At the driven end of a linear axis, this housing holds a belt pulley's shaft, 85 mm out from the beam's end face and 88.7 mm above the beam's underside, in two bearings of 80 mm outside diameter that lie 29 to 45 mm either side of the mid-plane; the shaft goes in complete, with collars of 78 mm. It is held to the beam by M8 screws at ±22.5 mm across and 22.5 and 67.5 mm up, lets 30 mm wide belt runs pass at 51 to 55 and 122 to 127 mm up, and carries two M8 buffer studs at ±22.5 mm, 141 mm up. Two 10 mm sleeves at ±38.5 mm, 22.5 mm up, locate it in the ends of the beam's side slots. An end panel slides into its cheeks, and M4 screws hold a cover above, one below and one on the side away from the gearbox. That side also carries the axis's M6 earth stud, 42 mm out and 18 mm up. A gearbox flange with an 80 mm spigot and three M6 threads on a 98 mm circle hangs 15 kg on one side, with 25 Nm of weight moment and 30 Nm of torque, while the belt pulls 2,500 N toward the beam; 1,000 a year.

The pulley needs a room between two stiff cheeks, open outward for the belt. That is a U, so the housing is a 151 mm slice of a 6063-T6 extrusion, 160 x 100 mm, milled and anodised. The film insulates, so the gearbox's seating face and the 16 mm face under the earth stud must be masked, or cut after anodising; so must the bearing seats, which the film would narrow. The cheeks are 19.5 mm thick at the bearings, and the wall on the beam is 12.

Both bearing seats are bored 80 mm in one pass from the gearbox side, which keeps them in line. The pass stops at a 74 mm shoulder in the far cheek. The 78 mm collars go through the same bore, so the shaft enters as one unit.

The gearbox flange is screwed on from inside. Its M6 screws and their key reach the near cheek through three 11 mm holes in the far one. Two windows of 36 x 12 mm leave the belt 3 mm at each edge. The belt pulls the housing onto the beam; a buffer hit pushes it away, against the M8 screws.

The part in CadQuery (millimetres):

```python
"""Drive housing. x runs outward from the beam's end face, and z = 0 lies 4 below the beam's underside.
The shaft slides in through the +y cheek, up to a shoulder in the -y cheek.
The gearbox is screwed to the +y cheek from inside; screws and key pass through the -y cheek."""

import cadquery as cq
from math import cos, radians, sin, tan

GRID = 45
CELL = GRID / 2
BEAM_BOTTOM = 4
BEAM_Z = BEAM_BOTTOM + GRID
GUIDE_HOLE_D = 8.5
SLEEVE_D = 10
SLEEVE_SEAT = 6
LEAD_IN = 0.3
SLEEVE_AT = 16  # from a beam screw's axis out to the locating sleeve beside it
PULLEY_X = 85
PULLEY_Z = 92.7
HEAD_L, HEAD_W, HEAD_H, HEAD_BOW, COVER_T = 160, 100, 151, 10, 4
HEAD_TOP = COVER_T + HEAD_H
HEAD_WALL, HEAD_ROOM, CHEEK_FROM, CHEEK_TO = 12, 60, 28, 141
PANEL_W = 83
PANEL_PLAY = 0.2
TONGUE_X, TONGUE_T, TONGUE_L = 148.6, 2, 2.6
WINDOW_W, WINDOW_H, WINDOW_R, WINDOW_Z = 36, 12, 4.5, 35.5
FACE_D, FACE_DEPTH, FACE_PCD = 110, 0.5, 98
FACE_Y, FACE_PLAY = HEAD_W / 2 - FACE_DEPTH, 0.6
COVER_SCREW_X = 82
COVER_SCREW_Y = 38
M4_TAP, M4_DRILL = 8.2, 9.4
BUFFER_Z = 145
SEAT_D = 80
SEAT_CHAMFER = 0.4
BEARING_W = 16
BEARING_Y = 29
SHOULDER_D = 74
SHOULDER_Y = BEARING_Y + BEARING_W
SEAT_LEAD = 1
TIE_HOLE_D, TIE_CBORE_D = 6.6, 11
STUD_AT = (42, -HEAD_W / 2, 22)
STUD_FACE_D = 16
STUD_FACE = 1.5
STUD_TAP = 12
STUD_DRILL = 14.5
THREAD = {3: (0.5, 2.5), 4: (0.7, 3.3), 6: (1, 5), 8: (1.25, 6.8), 12: (1.75, 10.2)}
SIDES = (-1, 1)


def symmetric(half):
    """The points of a half outline and of its mirror image about the x axis."""
    return [*half, *[(x, -y) for x, y in reversed(half)]]


def turned(points):
    """A round piece about the z axis, from its half section, (radius, z)."""
    return cq.Workplane("XZ").polyline(points).close().revolve(360, (0, 0, 0), (0, 1, 0)).val()


def polar(radius, angle):
    return radius * cos(radians(angle)), radius * sin(radians(angle))


def bolt_circle(diameter, count, start=0):
    return [polar(diameter / 2, start + k * 360 / count) for k in range(count)]


def tapped_hole(d, tap, drill):
    """A blind tapped hole down from z = 0, with the drill's point."""
    core = THREAD[d][1] / 2
    return turned([(0, 0), (d / 2, 0), (d / 2, -tap), (core, -tap), (core, -drill), (0, -drill - core * tan(radians(20)))])


def sleeve_seat():
    """The blind seat of a sleeve, down from z = 0, with its lead-in."""
    r = SLEEVE_D / 2
    return turned([(0, 0), (r + LEAD_IN, 0), (r, -LEAD_IN), (r, -SLEEVE_SEAT), (0, -SLEEVE_SEAT)])


def placed(piece, workplane, points):
    """Copies of a piece at points of a workplane."""
    return workplane.pushPoints(points).eachpoint(lambda loc: piece.moved(loc), True)


HEAD_SCREWS = [(side * CELL, BEAM_Z + level * CELL) for side in SIDES for level in SIDES]
HEAD_SLEEVES = [(side * (CELL + SLEEVE_AT), BEAM_Z - CELL) for side in SIDES]
HEAD_BUFFERS = [(side * CELL, BUFFER_Z) for side in SIDES]
HEAD_WINDOWS = [(0, PULLEY_Z + run * WINDOW_Z) for run in SIDES]
COVER_SCREWS = [(COVER_SCREW_X, side * COVER_SCREW_Y) for side in SIDES]
FACE_HOLES = bolt_circle(FACE_PCD, 3)
FACE_HOLES_TURNED = bolt_circle(FACE_PCD, 3, 180)


def head_face(side):
    """The round seating face on one side of a head, looking outward."""
    return cq.Workplane(cq.Plane((PULLEY_X, side * FACE_Y, PULLEY_Z), (1, 0, 0), (0, side, 0)))


def head_slice():
    """A U, open toward the outer end, with a groove in each cheek for the end panel."""
    corner = HEAD_L - HEAD_BOW
    wide, narrow = HEAD_W / 2 - HEAD_WALL, HEAD_ROOM / 2
    base = cq.Workplane("XY", origin=(0, 0, COVER_T))
    body = (
        base.moveTo(0, -HEAD_W / 2)
        .lineTo(corner, -HEAD_W / 2)
        .threePointArc((HEAD_L, 0), (corner, HEAD_W / 2))
        .lineTo(0, HEAD_W / 2)
        .close()
        .extrude(HEAD_H)
        .edges("|Z")
        .fillet(2)
    )
    room = symmetric([(HEAD_WALL, wide), (CHEEK_FROM, wide), (CHEEK_FROM, narrow), (CHEEK_TO, narrow), (CHEEK_TO, PANEL_W / 2), (HEAD_L + 5, PANEL_W / 2)])
    groove = (
        base.center(TONGUE_X, 0)
        .rect(TONGUE_T + 2 * PANEL_PLAY, PANEL_W + 2 * (TONGUE_L + PANEL_PLAY))
        .extrude(HEAD_H)
        .edges("|Z")
        .fillet(0.5)
    )
    return body.cut(base.polyline(room).close().extrude(HEAD_H).edges("|Z").fillet(0.8)).cut(groove)


def head_housing():
    """The slice of extrusion, with belt windows, holes toward the beam, threads for the top and bottom covers, and the two seating faces."""
    end = cq.Workplane("YZ")
    housing = (
        head_slice()
        .cut(end.pushPoints(HEAD_WINDOWS).rect(WINDOW_W, WINDOW_H).extrude(HEAD_WALL).edges("|X").fillet(WINDOW_R))
        .cut(end.pushPoints(HEAD_SCREWS).circle(GUIDE_HOLE_D / 2).extrude(HEAD_WALL))
        .cut(end.pushPoints(HEAD_BUFFERS).circle(4).extrude(HEAD_WALL))
        .cut(placed(sleeve_seat(), cq.Workplane("ZY"), [(z, y) for y, z in HEAD_SLEEVES]))
    )
    for z, way in ((COVER_T, -1), (HEAD_TOP, 1)):
        cover_face = cq.Workplane(cq.Plane((0, 0, z), (1, 0, 0), (0, 0, way)))
        housing = housing.cut(placed(tapped_hole(4, M4_TAP, M4_DRILL), cover_face, COVER_SCREWS))
    for side in SIDES:
        housing = housing.cut(head_face(side).circle((FACE_D + FACE_PLAY) / 2).extrude(1))
    return housing


# the bore through both cheeks, (radius, y), from the -y face to the +y face
seat_r, shoulder_r, inside = SEAT_D / 2, SHOULDER_D / 2, HEAD_ROOM / 2
bore = (
    cq.Workplane("XY", origin=(PULLEY_X, 0, PULLEY_Z))
    .polyline([
        (0, -FACE_Y),
        (shoulder_r + SEAT_CHAMFER, -FACE_Y),
        (shoulder_r, -FACE_Y + SEAT_CHAMFER),
        (shoulder_r, -SHOULDER_Y),
        (seat_r, -SHOULDER_Y),
        (seat_r, -inside - SEAT_LEAD),
        (seat_r + SEAT_LEAD, -inside),
        (seat_r + SEAT_LEAD, inside),
        (seat_r, inside + SEAT_LEAD),
        (seat_r, FACE_Y - SEAT_CHAMFER),
        (seat_r + SEAT_CHAMFER, FACE_Y),
        (0, FACE_Y),
    ])
    .close()
    .revolve(360, (0, 0, 0), (0, 1, 0))
)

stud_face = cq.Workplane("XZ", origin=STUD_AT)

result = (
    head_housing()
    .cut(bore)
    .cut(head_face(-1).pushPoints(FACE_HOLES).circle(TIE_CBORE_D / 2).extrude(-FACE_Y))
    .cut(head_face(-1).pushPoints(FACE_HOLES).circle(TIE_HOLE_D / 2).extrude(-HEAD_W))
    .cut(placed(tapped_hole(4, M4_TAP, M4_DRILL), head_face(-1), FACE_HOLES_TURNED))
    .cut(stud_face.circle(STUD_FACE_D / 2).extrude(-STUD_FACE))
    .cut(placed(tapped_hole(6, STUD_TAP, STUD_DRILL), stud_face.workplane(offset=-STUD_FACE), [(0, 0)]))
)
```
